A tool arm with its valve cabinet hangs under a round hub, 90 mm across and 142 high, and swivels on a spindle in two 40 mm taper roller bearings, whose inner rings begin 11 mm inside each end; there is a lip seal for a 50 mm shaft below, and above an M40 × 1.5 lock nut with tab washer, which presses on the upper inner ring through a seal ring that stands 4 mm out of the hub. The cabinet's 12 mm top plate, with a 40.3 mm hole, lies 25 mm under the hub and can be screwed on only from above, while a brake plate 76 mm wide covers the front from 50 mm outward. Each year 120 are needed, to carry 1.3 kN and 300 N m with an 18 mm bundle of air tubes inside.

Access for the screws shapes this part. They must go down past a 90 mm hub, so the flange is 136 mm across, with four 11 mm holes on a 116 mm circle. An M10 head there clears the hub by 5 mm. The holes form two opposite pairs, 60° apart, which keeps all four out from under the brake plate. The flange is 18 mm thick and runs 7 mm below the hub, and a 6 mm spigot centres the top plate.

The shank is 40 mm with a 20 mm bore for the tubes. At the lower bearing 300 N m gives about 51 MPa, which quenched and tempered 42CrMo4 carries easily, even at the 1 mm fillet.

The lower seat is 0.02 mm oversize for pressing. Above it the shank is 0.02 under, so the nut can set the second bearing. A keyway holds the washer that locks the nut, since the whole tool arm hangs on it.

The model, in build123d:

```python
"""Swivel spindle; z runs up from the hub's lower face, and the front is at -y."""

import math
from collections import namedtuple
from build123d import *

CLEAR = {4: 4.5, 5: 5.5, 6: 6.6, 8: 9, 10: 11, 12: 13.5, 16: 17.5}


def circle_of(pcd, count, start=0):
    return [(pcd / 2 * math.cos(a), pcd / 2 * math.sin(a)) for a in (math.radians(start + 360 * k / count) for k in range(count))]


Spindle = namedtuple("Spindle", "bearing bore od width cone cup roller angle lean apex land seal pitch length hole fillet lock")
Lock = namedtuple("Lock", "size d height slot slot_depth ring tips thickness")
SWIVEL = Spindle("32008", 40, 68, 19, 19, 14.5, 6.6, 13.86, 12.36, -114.3, 50, 8, 1.5, 142, 20, 1, Lock(8, 58, 9, 6, 2.5, 50, 62, 1.25))
SEAL_GAP = 3
RING_PROUD = 4
THREAD_PROUD = 21
KEYWAY_PLAY = 1
KEYWAY_PAST = 2
TIGHT = 0.02
SLIDE = 0.02
PILOT_H = 6
PILOT = 40
SWIVEL_FLANGE, SWIVEL_FLANGE_T, SWIVEL_FLANGE_GAP = 136, 18, 7
SWIVEL_FLANGE_SCREWS = circle_of(116, 2, 45) + circle_of(116, 2, -15)  # driven from above, beside the brake plate
HIGH = (Align.CENTER, Align.CENTER, Align.MAX)
CUT = Mode.SUBTRACT


def at(points, z=0, facing=Rot()):
    return [Pos(x, y, z) * facing for x, y in points]


def drill(places, d, depth):
    """Holes from faces; each place looks out of its face."""
    with Locations(*places):
        Cylinder(d / 2, depth, align=HIGH, mode=CUT)


def half_section(*points):
    """A turned outline through (diameter, z) or (diameter, z, chamfer)."""
    spots, line = [Vector(p[0] / 2, 0, p[1]) for p in points], []
    for k, (point, spot) in enumerate(zip(points, spots)):
        neighbours = spots[k - 1], spots[(k + 1) % len(spots)]
        line += [spot + (n - spot).normalized() * point[2] for n in neighbours] if len(point) > 2 else [spot]
    return Face(Wire.make_polygon(line))


def cone_back(j):
    return j.seal + SEAL_GAP


def spindle_end(j):
    return j.length + THREAD_PROUD


def shank(j):
    """From the seal's land over the first cone's seat to the lock nut's thread, and back down the hose bore."""
    seat, journal, step = j.bore + TIGHT, j.bore - SLIDE, cone_back(j) + j.cone
    return [(j.land, cone_back(j), 1), (seat, cone_back(j)), (seat, step), (journal, step + 1), (journal, spindle_end(j), 1.5), (j.hole, spindle_end(j))]


def shoulder_edge(spindle, j):
    """Where the first cone's seat meets its shoulder."""
    return spindle.edges().filter_by(GeomType.CIRCLE).filter_by(lambda e: abs(e.arc_center.Z - cone_back(j)) < 0.01).sort_by(SortBy.RADIUS)[0]


def keyway_of(j):
    """Its width, its floor's radius, and the centre of its round end."""
    return j.lock.slot + KEYWAY_PLAY, j.bore / 2 - j.lock.slot_depth - KEYWAY_PLAY, j.length + RING_PROUD - KEYWAY_PAST


def keyway(j):
    width, floor, end = keyway_of(j)
    with BuildSketch(Plane.YZ.offset(floor)) as slot:
        with Locations((0, spindle_end(j))):
            SlotCenterToCenter(2 * (spindle_end(j) - end), width, rotation=90)
    return slot.sketch


SWIVEL_FACE = -SWIVEL_FLANGE_GAP - SWIVEL_FLANGE_T

face, back, end = SWIVEL_FACE, -SWIVEL_FLANGE_GAP, SWIVEL_FACE - PILOT_H
with BuildPart() as spindle:
    revolve(half_section((SWIVEL.hole, end), (PILOT - 0.05, end, 1), (PILOT - 0.05, face), (SWIVEL_FLANGE, face, 0.5), (SWIVEL_FLANGE, back, 1), (SWIVEL.land, back), *shank(SWIVEL)), Axis.Z)
    fillet(shoulder_edge(spindle, SWIVEL), SWIVEL.fillet)
    extrude(keyway(SWIVEL), SWIVEL.bore / 2, mode=CUT)
    drill(at(SWIVEL_FLANGE_SCREWS, back), CLEAR[10], SWIVEL_FLANGE_T)

result = spindle.part
```
